- Lower arm of sprung hand tweezers for silicon wafers, 76.2 and 100 mm across. It goes under the wafer, stops its rim and backs the upper arm's feet.
- Datum: rear end of the joint face; x forward, z up.
- Joint: flat lap, x 0 to 14, on a heel 9.6 wide with a 4.8 end radius; two 3 mm spot welds, at x 3 and x 7.
- Upper arm at rest: inner face at z 3.1 (x 66) and z 4.2 (x 114). Its soles span 12 mm across, from x 118.9, z 1.0 to x 121.0, z 1.7.
- Opening at least 5 mm. Both arms turn equally and shut under at most 2.5 N at x 57.
- Wafers stand 1.0 mm above a plate. Reach under them: 11 mm at most. Finger room under the grip at x 57: 16 mm.
- A 70 N pinch must leave no bend.
- Deionised water, isopropanol, acetone; 350 °C.
- 5,000 a year.

The far end has to lie flat in a 1.0 mm gap while the grip stays 16 mm up. So the paddle is 0.4 mm thick and tilted 16 degrees to the handle, which lifts the middle of the grip about 19 mm off the plate.

The paddle is 12 mm wide, to back the whole row of soles, and 9.5 mm deep. Its rear corner lies 6.7 mm below the joint face, which leaves 6.6 mm of opening. A 2.5 mm step there stops the rim. The convex front is bevelled on top at 20 degrees to slip under the wafer, with a 0.15 mm land instead of a knife edge.

Bare 316L suits the liquids and the heat. It is cold rolled to at least 700 MPa yield, so that it springs back. The arm is laser cut from 1.52 mm sheet, milled thinner at both ends and bent. The 0.6 mm spring section closes under about 1.8 N; 0.7 mm would need 2.9 N.

The model, in CadQuery:

```python
"""Paddle arm: origin and z as in the brief, but the arm reaches toward -x."""

from math import copysign, cos, radians, sin, sqrt, tan
import cadquery as cq

length = 125
heel_radius = 4.8
heel_taper = 2  # degrees a side
head_width = 12
head_from = 114
waist = (24, 4.15, 400)  # place, half width and radius of a corner of the outline
belly = (60, 4.65, 260)
neck = (106.8, 0.95, 11)
shoulder = (111.8, head_width / 2, 0.8)
corners = [waist, belly, neck, shoulder]
grip_thick = 1.52  # 16 gauge sheet, as rolled
spring_thick = 0.6  # the jaws shut under about 1.8 N on the grips
head_thick = 0.4
spring_taper = (24, 37)
neck_taper = (92, 111)
taper_blend = 60
root = 15  # the arms part here
root_radius = 40  # a short bend: the arms bear on each other well ahead of the welds, and pry little at them
knee = 66  # from here the arms spread less, so that the shanks meet before the necks are overloaded
knee_gap = 3.1
bow_radius = 200
half_gap = 4.2  # where the heads begin
groove_from = 38
groove_count = 39
groove_pitch = 1
groove_angle = 90
groove_depth = 0.3
bevel = 0.8
bend_radius = 0.6  # 1.5 thicknesses, across the grain of the cold-rolled sheet
wall_lean = 8  # degrees, as are the tilts
paddle_depth = 9.5
paddle_step = 2.5
paddle_tilt = 16
paddle_radius = 20
paddle_corner = 0.6
lead_in_angle = 20  # steep enough for the wheel to clear the head
lead_in_land = 0.15
overrun = 1  # of the side profile beyond the outline

# Inner face of the upper arm, from the side: points, and radii of the corners between them
bow = ([(overrun, 0), (-root, 0), (-knee, knee_gap), (-head_from, half_gap)], [root_radius, bow_radius])
spread = (half_gap - knee_gap) / (head_from - knee)
finger_start = cq.Vector(-head_from, half_gap) + cq.Vector(spread, 1).normalized() * head_thick

# One edge of either arm, from above
heel_end = (
    heel_radius * (cos(radians(90 + heel_taper)) - 1),
    heel_radius * sin(radians(90 + heel_taper)),
)
flank = (
    [heel_end, *[(-s, w) for s, w, _ in corners], (-head_from, head_width / 2)],
    [r for *_, r in corners],
)


def bends(points, radii):
    """Start, middle, end and centre of the arc at each corner of a line."""
    arcs = []
    for before, corner, after, radius in zip(points, points[1:], points[2:], radii):
        corner = cq.Vector(corner)
        back = (cq.Vector(before) - corner).normalized()
        ahead = (cq.Vector(after) - corner).normalized()
        half = back.getAngle(ahead) / 2
        inward = (back + ahead).normalized()
        centre = corner + inward * (radius / sin(half))
        reach = radius / tan(half)
        arcs.append((corner + back * reach, centre - inward * radius, corner + ahead * reach, centre))
    return arcs


def follow(sketch, points, radii):
    """Draw on from the first point to the last, rounding the corners between them."""
    for start, middle, end, _ in bends(points, radii):
        sketch = sketch.lineTo(start.x, start.y).threePointArc(middle, end)
    last = cq.Vector(points[-1])
    return sketch.lineTo(last.x, last.y)


def on(curve, place, above=0):
    """The point of the bow or the flank at a place along the arm."""
    points, radii = curve
    x = -place
    p, q = cq.Vector(points[0]), cq.Vector(points[-1])
    for start, middle, end, centre in bends(points, radii):
        if x >= start.x:
            q = start
            break
        if x > end.x:
            rise = sqrt((middle - centre).Length ** 2 - (x - centre.x) ** 2)
            return x, centre.y + copysign(rise, middle.y - centre.y) + above
        p = end
    return x, p.y + (q.y - p.y) * (x - p.x) / (q.x - p.x) + above


def handle_strip():
    """Heel, spring, grip and neck of the upper arm, wider than their outline."""
    back = [
        (overrun, spring_thick),
        (-root, spring_thick),
        on(bow, spring_taper[0], spring_thick),
        on(bow, spring_taper[1], grip_thick),
        (-knee, knee_gap + grip_thick),
        on(bow, neck_taper[0], grip_thick),
        finger_start + cq.Vector(1, -spread) * (head_from - neck_taper[1]),
        finger_start,
    ]
    radii = [root_radius - spring_thick, taper_blend, taper_blend, bow_radius + grip_thick, taper_blend, taper_blend]
    strip = follow(cq.Workplane("XZ").moveTo(overrun, 0), *bow).lineTo(finger_start.x, finger_start.y)
    strip = follow(strip, back[::-1], radii[::-1]).close().extrude(head_width, both=True)

    vee = 1.5 * groove_depth * tan(radians(groove_angle / 2))
    grooves = cq.Workplane("XZ")
    for n in range(groove_count):
        x, z = on(bow, groove_from + n * groove_pitch, grip_thick)
        grooves = grooves.polyline(
            [(x, z - groove_depth), (x + vee, z + groove_depth / 2), (x - vee, z + groove_depth / 2)]
        ).close()
    grooves = grooves.extrude(head_width, both=True)

    over = bevel / 6
    sections = []
    for place in range(spring_taper[0], neck_taper[1] - 2, 2):
        y, z = on(flank, place)[1], on(bow, place, grip_thick)[1]
        triangle = [(over, over), (-bevel - over, over), (over, -bevel - over)]
        sections.append(cq.Wire.makePolygon([cq.Vector(-place, y + dy, z + dz) for dy, dz in triangle], close=True))
    edge_bevel = cq.Workplane(obj=cq.Solid.makeLoft(sections))
    return strip.cut(grooves).cut(edge_bevel).cut(edge_bevel.mirror("XZ"))


def handle():
    """What the two arms have in common."""
    points, radii = flank
    other_side = [(x, -y) for x, y in reversed(points)]
    plan = follow(cq.Workplane("XY").moveTo(*heel_end), points, radii).lineTo(*other_side[0])
    plan = follow(plan, other_side, radii[::-1]).threePointArc((0, 0), heel_end).close()
    return plan.extrude(half_gap + 2 * grip_thick, both=True).intersect(handle_strip())


def head_strip(top, step, reach, width=head_width):
    """A head, from the side: forward, down a wall, and forward again as the jaw."""
    start = cq.Vector(-head_from, -half_gap)
    foot = cq.Vector(top.origin.x, top.origin.z)
    brow = foot + cq.Vector(step * tan(radians(wall_lean)), step)
    tip = top.toWorldCoords((-reach, 0, 0))
    tip_under = top.toWorldCoords((-reach, 0, -head_thick))
    radii = [bend_radius + head_thick, bend_radius]
    upper = [start, brow, foot, cq.Vector(tip.x, tip.z)]

    # The bends of the two faces share their centres
    brow_centre, foot_centre = [centre for *_, centre in bends(upper, radii)]
    lower = [
        cq.Vector(tip_under.x, tip_under.z),
        foot_centre + (foot - foot_centre) * (radii[0] / radii[1]),
        brow_centre + (brow - brow_centre) * (radii[1] / radii[0]),
        cq.Vector(finger_start.x, -finger_start.y),
    ]
    profile = follow(cq.Workplane("XZ").moveTo(start.x, start.y), upper, radii)
    profile = follow(profile.lineTo(lower[0].x, lower[0].y), lower, radii).close()
    return profile.extrude(width / 2, both=True)


# Top face of the jaw: origin at the foot of its wall, x toward the heel
paddle_x = paddle_depth * cos(radians(paddle_tilt)) + head_thick * sin(radians(paddle_tilt)) - length
paddle_land = -head_from - paddle_x - paddle_step * tan(radians(wall_lean))
paddle_top = cq.Plane(
    origin=(paddle_x, 0, -half_gap - paddle_land * spread - paddle_step),
    xDir=(cos(radians(paddle_tilt)), 0, -sin(radians(paddle_tilt))),
    normal=(sin(radians(paddle_tilt)), 0, cos(radians(paddle_tilt))),
)

# Convex front edge, bevelled to slip under the wafer
crown = paddle_top.toWorldCoords((paddle_radius - paddle_depth, 0, 0))
land = lead_in_land - head_thick
inner = paddle_radius - paddle_depth / 2
front = (
    cq.Workplane(cq.Plane(origin=crown, xDir=paddle_top.xDir, normal=(0, -1, 0)))
    .polyline(
        [
            (0, -paddle_step),
            (-paddle_radius, -paddle_step),
            (-paddle_radius, land),
            (-inner, land + (paddle_radius - inner) * tan(radians(lead_in_angle))),
            (-inner, 2 * paddle_step),
            (0, 2 * paddle_step),
        ]
    )
    .close()
    .revolve(360, (0, 0, 0), (0, 1, 0))
)
paddle = (
    head_strip(paddle_top, paddle_step, paddle_depth + overrun)
    .intersect(front)
    .edges(cq.selectors.ParallelDirSelector(paddle_top.zDir))
    .fillet(paddle_corner)
)

# Grooves and bevels on the underside
arm = handle().rotate((0, 0, 0), (1, 0, 0), 180).union(paddle)

result = arm
```
